On a die casting machine the shot unit hangs on the fixed platen and can be set at two heights. This part joins the unit's two upper tie rods to the platen's guides.

Datum: the platen's face, midway between the guides, at the rods' height.
- Rods: M72x4, at 76 mm either side of the middle, threaded over 100 mm. Their ends stop 3 mm short of the platen.
- Guides: one each side, 70 mm thick. Each has a lip whose edge is 235 mm from the middle and whose underside is 35 mm from the platen. The channel under it ends at 255 mm. The guides' screws clamp whatever lies under the lips to the platen, which holds the height, and are eased to change it.
- Travel: 175 mm upward, by hand setting only. The guides start 65 mm below the lowest rod height and end 70 mm above the highest.
- Load: each shot pulls the rods away from the platen with 60 kN apiece.
- Foundry dust and heat.
- 60 a year.

The rods pull between two guides, so the slide is a beam held at both ends. I mill it from a block of C45 and cut the threads in it.

Each side ends in a tongue 35 mm thick that fills the channel under the lip, with 0.1 mm of side play for sliding. Inside the lips the body is 70 mm thick, flush with the guides. It is 150 mm high, so at least 140 mm of it lies in the guides at either setting.

Round the rods a boss 300 mm wide brings the thickness to 100 mm, which gives the threads 97 mm of engagement. It also strengthens the weakest section, through a rod hole. There the moment is 60 kN x 169 mm = 10.1 kNm, and the section (150 - 72) x 100² / 6 = 130,000 mm³, so the stress is 78 MPa. Outside the boss, at 70 mm, it is 47 MPa.

The part in build123d (millimetres):

```python
"""Upper slide."""

from functools import cache
from math import acos, sin, tan
from build123d import *

def rect(us, vs, r=0):
    """Corners of a rectangle; a single number is a half width."""
    (u0, u1), (v0, v1) = (s if isinstance(s, (tuple, list)) else (-s, s) for s in (us, vs))
    return [(u0, v0, r), (u1, v0, r), (u1, v1, r), (u0, v1, r)]


def grid(us, vs):
    return [(u, v) for u in us for v in vs]


SLIDE_Y = 235
SLIDE_T = 70
TONGUE = (20, 35)
UPPER_SLIDE_HALF, SLIDE_BOSS_Y, SLIDE_BOSS_T = 75, 150, 100
TOP_RODS = grid((-76, 76), (580,))
SHOT_ROD_D = 72
GREY = "#5b6875 paint"
C45 = "steel C45"
ADD = Mode.ADD
CUT = Mode.SUBTRACT
WAYS = {"+X": (1, 0, 0), "-X": (-1, 0, 0), "+Y": (0, 1, 0), "-Y": (0, -1, 0), "+Z": (0, 0, 1), "-Z": (0, 0, -1)}
CENTRE = [(0, 0)]


def spot(axis, level, u, v):
    return {"X": (level, u, v), "Y": (u, level, v), "Z": (u, v, level)}[axis]


def square_to(axis, level):
    return {"X": Plane.YZ.offset(level), "Y": Plane.XZ.offset(-level), "Z": Plane.XY.offset(level)}[axis]


def outline(points):
    """A face through corners (u, v) or (u, v, radius)."""
    corners = []
    for before, here, after in zip([points[-1], *points], points, [*points[1:], points[0]]):
        p = Vector(*here[:2])
        if len(here) < 3 or not here[2]:
            corners.append([p])
            continue
        a, b = (Vector(*before[:2]) - p).normalized(), (Vector(*after[:2]) - p).normalized()
        half = acos(a.dot(b)) / 2
        reach = here[2] / tan(half)
        corners.append([p + a * reach, p + (a + b).normalized() * (here[2] / sin(half) - here[2]), p + b * reach])
    edges = []
    for here, after in zip(corners, [*corners[1:], corners[0]]):
        if len(here) == 3:
            edges.append(Edge.make_three_point_arc(*here))
        if (after[0] - here[-1]).length > 1e-6:
            edges.append(Edge.make_line(here[-1], after[0]))
    return Face(Wire(edges))


def prism(axis, shape, a, b, mode=ADD):
    """Sketches a face or its corners square to the axis, and extrudes it from a to b."""
    with BuildSketch(square_to(axis, min(a, b))) as sketch:
        add(shape if isinstance(shape, Face) else outline(shape))
    extrude(sketch.sketch, amount=abs(b - a), dir=WAYS["+" + axis], mode=mode)


def block(xs, ys, zs, mode=ADD, r=0):
    prism("Z", rect(xs, ys, r), *(zs if isinstance(zs, (tuple, list)) else (-zs, zs)), mode)


def boss(axis, d, a, b, places=CENTRE, mode=ADD):
    with BuildSketch(square_to(axis, min(a, b))) as sketch:
        with Locations(*places):
            Circle(d / 2)
    extrude(sketch.sketch, amount=abs(b - a), dir=WAYS["+" + axis], mode=mode)


def holes(axis, d, a, b, places=CENTRE):
    boss(axis, d, a, b, places, CUT)


PIECES = {}


def thread(male, d, pitch, a, b, axis="Z", places=CENTRE):
    return [{"male": male, "d": d, "pitch": pitch, "from": spot(axis, a, *p), "to": spot(axis, b, *p)} for p in places]


def female(*words):
    return thread(False, *words)


def listed(name, shape, **entry):
    PIECES[name] = entry
    shape.label = name
    return shape


def piece(**entry):
    """Lists what make_side_plate() builds as the piece "Side plate"."""
    def wrap(function):
        word = function.__name__.removeprefix("make_")
        folder = {} if "bought" in entry else {"folder": word}
        return cache(lambda: listed(word.replace("_", " ").capitalize(), function(), **folder, **entry))
    return wrap


def made(material, finish, **more):
    return piece(material=material, finish=finish, **more)


SLIDE_PLAY = 0.1


def height_slide(zs, rods):
    block(SLIDE_Y - SLIDE_PLAY, zs, (0, SLIDE_T))
    block(SLIDE_Y + TONGUE[0] - SLIDE_PLAY, zs, (0, TONGUE[1]))
    holes("Z", SHOT_ROD_D, 0, SLIDE_BOSS_T, [(y, 0) for y, _ in rods])


@made(C45, GREY, threads=female(SHOT_ROD_D, 4, 0, SLIDE_BOSS_T, "Z", [(y, 0) for y, _ in TOP_RODS]))
def make_upper_slide():
    with BuildPart() as p:
        block(SLIDE_BOSS_Y, UPPER_SLIDE_HALF, (0, SLIDE_BOSS_T))
        height_slide(UPPER_SLIDE_HALF, TOP_RODS)
    return p.part


result = make_upper_slide()
```
